- In a spring-applied holding brake, this disc turns with the shaft and is squeezed between two flat steel plates when current is off.
- Required: 1.3 N m held with 137 N of spring force, dry.
- Hub: external spline with 16 teeth, root 20 mm, tip 23.6 mm; teeth 2.0 mm wide at 10.9 mm radius, each flank leaning 10 degrees. The disc slides on from one end and must float along it; total rock at most 1.2 degrees.
- The plates stand 3.0 mm apart with the brake shut on a new disc, and 0.1 mm more with it open. The disc's thickness sets that gap, so it must hold 0.025 mm.
- Three 6 mm posts stand round it on a 22.3 mm radius.
- Runs free at up to 4500 rpm.
- Quantity: 20,000 a year.

Torque comes from friction and radius, so the bearing ring goes as far out as the posts allow. Their inner edges lie at 19.3 mm radius, and a 38 mm disc clears them by 0.3 mm.

Only the ring from 33 to 38 mm touches; the rest of each face is 0.3 mm lower. The mean radius is then 17.75 mm, and with a friction of 0.32 the disc holds 2 x 137 x 0.32 x 0.01775 = 1.56 N m. Bearing all the way in to the spline would give about 1.35 N m, with hardly any margin.

I make the whole disc from a fibre-filled phenolic, pressed and cured in a shut mould with its spline. No steel carrier or bonding is needed. Both faces are then turned to 3 mm, since moulding alone won't hold the air gap.

The spline has 0.1 mm of play a flank, about one degree of rock, so that the disc can float. Its teeth are chamfered on both sides, and either face may go first.

CAD program (build123d, mm):

```python
"""Friction disc. Only its outer ring bears. Its teeth have a lead-in on both sides."""

from build123d import *

LEAD = -0.5
DISC_OD, DISC_T, LINING_ID, DISC_RELIEF = 38, 3, 33, 0.3
TEETH, SPLINE_ROOT, SPLINE_TIP, SPLINE_TOOTH, SPLINE_PLAY = 16, 20, 23.6, 2.3, 0.1


def half_section(corners):
    """Half of a turned section from (radius, z) corners. A third number rounds that corner, or chamfers it if negative."""
    with BuildSketch(Plane.XZ) as section:
        with BuildLine():
            Polyline(*[corner[:2] for corner in corners], close=True)
        make_face()
        for r, z, *edge in corners:
            if edge:
                vertex = section.vertices().sort_by_distance((r, z, 0))[0]
                fillet(vertex, edge[0]) if edge[0] > 0 else chamfer(vertex, -edge[0])
    return section.sketch


def spline_section(play=0):
    with BuildSketch() as section:
        Circle(SPLINE_ROOT / 2 + play)
        with PolarLocations(SPLINE_ROOT / 2 - 0.5, TEETH):
            Trapezoid(SPLINE_TOOTH + 0.2 + 2 * play, (SPLINE_TIP - SPLINE_ROOT) / 2 + 0.5 + play, 80, rotation=-90, align=(Align.CENTER, Align.MIN))
        fillet(section.vertices(), 0.3)
    return section.sketch


stock = 0

face = [(0, DISC_RELIEF - LEAD), (SPLINE_ROOT / 2, DISC_RELIEF - LEAD), (SPLINE_ROOT / 2 - LEAD, DISC_RELIEF), (LINING_ID / 2 - DISC_RELIEF, DISC_RELIEF), (LINING_ID / 2 + stock, -stock), (DISC_OD / 2, -stock)]
with BuildPart() as disc:
    revolve(half_section([*face, *[(r, DISC_T - z) for r, z in face[::-1]]]), Axis.Z)
    extrude(spline_section(SPLINE_PLAY), amount=DISC_T, mode=Mode.SUBTRACT)

result = disc.part
```
